We need the wheel for a low-backlash worm drive with a ratio of 19.5. The worm is hardened steel with two right-hand starts: normal module 2.5, pressure angle 14.5°, pitch diameter 28.5 mm, outside 33.5, lead 15.96. Its axis crosses the wheel's at 90°, 63.04 mm away, at z = 0.

The wheel shaft has a seat of 50.07 mm from a shoulder at z = −18 up to z = 24, where a taper bearing's inner ring follows. A 14 mm wide key stands 3.5 mm out of the seat. The torque is 49 N·m continuous and 148 at peaks, in both directions, and the key's play must not add to the backlash. The gears run in polyglycol oil at up to 80 °C.

The wheel is lowered into the case through a 106 mm bore. Our shop has a dividing head but no hob of the worm's form. Make 400 a year.

Two starts and 19.5 give 39 teeth. Against a hardened worm I choose phosphor bronze with nickel, CuSn12Ni2, turned from cast tube; plain CuSn12 allows only about 425 MPa on the flanks, too little here. At the peak the teeth carry 148 N·m / 49.5 mm = 3 kN. Straight-cut teeth would touch the worm at points, so the 18 mm rim is hollowed round the worm and each gap has the shape the worm's thread sweeps. I estimate 470 MPa on the flanks at the peak, where the bronze allows 520.

Without a matching hob the gaps are milled one by one on the dividing head. The cutter leaves fine ridges, so each wheel is run in with its own worm.

The bore is 50 mm, 0.07 under the seat, and the wheel goes on hot. The grip carries the torque, and the keyway is only a safeguard. The hub is 42 mm long to fill the seat, and its end tapers to 62 mm beside the bearing.

The model, in FreeCAD:

```python
"""Worm wheel. Throated teeth, which bear about 270 MPa at the rated torque and 470 at the peak, where the bronze allows 520.
With no hob of the worm's form in the shop, they are milled gap by gap on the dividing head and run in with their worm"""

import math
import FreeCAD as App
import Part
from FreeCAD import Vector

LEAD_IN = 0.5
CENTRES, STARTS, WHEEL_TEETH, MODULE, WORM_PD = 63, 2, 39, 2.5, 28.5
PRESSURE_ANGLE = 14.5
LEAD_ANGLE = math.degrees(math.asin(STARTS * MODULE / WORM_PD))
AXIAL_MODULE = MODULE / math.cos(math.radians(LEAD_ANGLE))
FLANK = math.degrees(math.atan(math.tan(math.radians(PRESSURE_ANGLE)) * AXIAL_MODULE / MODULE))
WHEEL_PD = AXIAL_MODULE * WHEEL_TEETH
ECCENTRIC = 0.08  # the wheel's bearings sit so far off centre in two covers, which are turned in steps to set the backlash; one step takes up 1.5 minutes of arc at most
SETTINGS = range(270, 60, -30)  # which way the bearings are offset at the settings 0 to 6, in degrees; 90 is straight toward the worm
SETTING = SETTINGS[2]
MESH = CENTRES - ECCENTRIC * math.sin(math.radians(SETTING))  # the wheel is cut for this setting; 3 to 6 take up wear
WORM_OD = WORM_PD + 2 * MODULE
WORM_PITCH = math.pi * AXIAL_MODULE
LEAD = STARTS * WORM_PITCH
WHEEL_BACKLASH = 0.03  # as cut; the rim grows on its shaft, which leaves 0.02, or 1.4 minutes of arc
CONE_Z = 24
WHEEL_W, WHEEL_OD, WHEEL_HUB_D, WHEEL_SEAT, COLLAR_D, COLLAR_Z = 18, 104, 70, 50, 58, -18
WHEEL_KEY = (14, 9, 32, 5.5, 3.8)


def polar(r, angle):
    return r * math.cos(math.radians(angle)), r * math.sin(math.radians(angle))


def section(points):
    """Half the section of a round piece, from (diameter, z) corners; a third number chamfers that corner."""
    corners = []
    for before, (d, z, *cut), after in zip(points[-1:] + points[:-1], points, points[1:] + points[:1]):
        here = Vector(d / 2, 0, z)
        corners += [here + (Vector(p[0] / 2, 0, p[1]) - here).normalize() * cut[0] for p in (before, after)] if cut else [here]
    return corners


def turned(points):
    """The section revolved about z."""
    corners = section(points)
    face = Part.Face(Part.makePolygon(corners + corners[:1]))
    return face.revolve(Vector(0, 0, 0), Vector(0, 0, 1), 360)


THROAT_R = WORM_PD / 2 - MODULE  # the rim is hollowed round the worm
WHEEL_PROFILE = [(WHEEL_HUB_D, COLLAR_Z, 1), (WHEEL_HUB_D, -WHEEL_W / 2), (WHEEL_OD, -WHEEL_W / 2, 1), (WHEEL_OD, WHEEL_W / 2, 1), (WHEEL_HUB_D, WHEEL_W / 2), (WHEEL_HUB_D, CONE_Z - 4), (COLLAR_D + 4, CONE_Z)]
GAP_FOOT_R, GAP_ROOT_R = WORM_OD / 2 - 0.45, WORM_OD / 2 + 1.1  # from the worm's axis: the foot of the flanks, and the full-round root
GAP_MIN_W, GAP_RELIEF, GAP_FLARE = 3.2, 0.04, 4  # at the foot, where the corners of the worm's tips pass; it opens by so many degrees at least
GAP_SECTIONS, GAP_POINTS, GAP_Z = 9, 7, WHEEL_W / 2 + 0.3


def wheel_flank(r, z, side):
    """The angle in radians, from the middle of a gap, that the worm's flank reaches at this radius and height of the wheel as the pair rolls."""
    reach, reached = math.acos((MESH - math.sqrt((WORM_OD / 2) ** 2 - z ** 2)) / r), []
    for roll in (reach * k / 100 for k in range(-100, 101)):
        y = MESH - r * math.cos(roll)
        half = WORM_PITCH / 4 + WHEEL_BACKLASH / 2 - (math.hypot(y, z) - WORM_PD / 2) * math.tan(math.radians(FLANK))
        reached.append(roll + (side * half + LEAD * math.atan2(z, y) / math.tau - r * math.sin(roll)) / (WHEEL_PD / 2))
    return max(reached) if side > 0 else min(reached)


def gap_section(z):
    """Down one flank, round the root and up the other."""
    foot, root = (MESH - math.sqrt(r ** 2 - z ** 2) for r in (GAP_FOOT_R, GAP_ROOT_R))
    low, high = (wheel_flank(foot, z, side) for side in (-1, 1))
    middle, half = (low + high) / 2, max((high - low) / 2 * foot + GAP_RELIEF, GAP_MIN_W / 2)
    radii = [foot + max(WHEEL_OD / 2 + 0.3 - foot, 2) * k / (GAP_POINTS - 1) for k in range(GAP_POINTS)]
    least = lambda r: (half + (r - foot) * math.tan(math.radians(GAP_FLARE))) / r
    left, right = ([(r, middle + side * max(side * (wheel_flank(r, z, side) - middle), least(r))) for r in radii] for side in (-1, 1))
    skew = math.tan(math.radians(LEAD_ANGLE)) * z / GAP_FOOT_R  # the root follows the lead as it climbs out of the throat
    bottom = [(foot - deep, middle - (across * half + skew * deep) / foot) for angle in range(30, 180, 30) for across, down in [polar(1, angle)] for deep in [down * (foot - root)]]
    return [Vector(*polar(r, math.degrees(angle)), z) for r, angle in (*left[::-1], *bottom, *right)]


def wheel_gap():
    """One tooth gap, on +x: what the worm sweeps out of the rim, so that the flanks wrap it and touch along lines."""
    sections = []
    for k in range(GAP_SECTIONS):
        points = gap_section(GAP_Z * (2 * k / (GAP_SECTIONS - 1) - 1))
        curve = Part.BSplineCurve()
        curve.interpolate(Points=points, Parameters=[float(i) for i in range(len(points))])
        sections.append(Part.Wire([curve.toShape(), Part.LineSegment(points[-1], points[0]).toShape()]))
    return Part.makeLoft(sections, True, False, False, 8)


wheel = turned([(WHEEL_SEAT, COLLAR_Z, LEAD_IN), *WHEEL_PROFILE, (WHEEL_SEAT, CONE_Z, LEAD_IN)])
wheel = wheel.cut(Part.makeTorus(MESH, THROAT_R))
wheel.rotate(Vector(0, 0, 0), Vector(0, 0, 1), 180 / WHEEL_TEETH)  # the seam of the round faces falls in a gap, not across a tooth
gap = wheel_gap()
wheel = wheel.cut([gap.rotated(Vector(0, 0, 0), Vector(0, 0, 1), (k + 0.5) * 360 / WHEEL_TEETH) for k in range(WHEEL_TEETH)])
wheel = wheel.cut(Part.makeBox(WHEEL_SEAT / 2 + WHEEL_KEY[4], WHEEL_KEY[0], 4 * CONE_Z, Vector(0, -WHEEL_KEY[0] / 2, -2 * CONE_Z)))

result = wheel
Part.show(result)
```
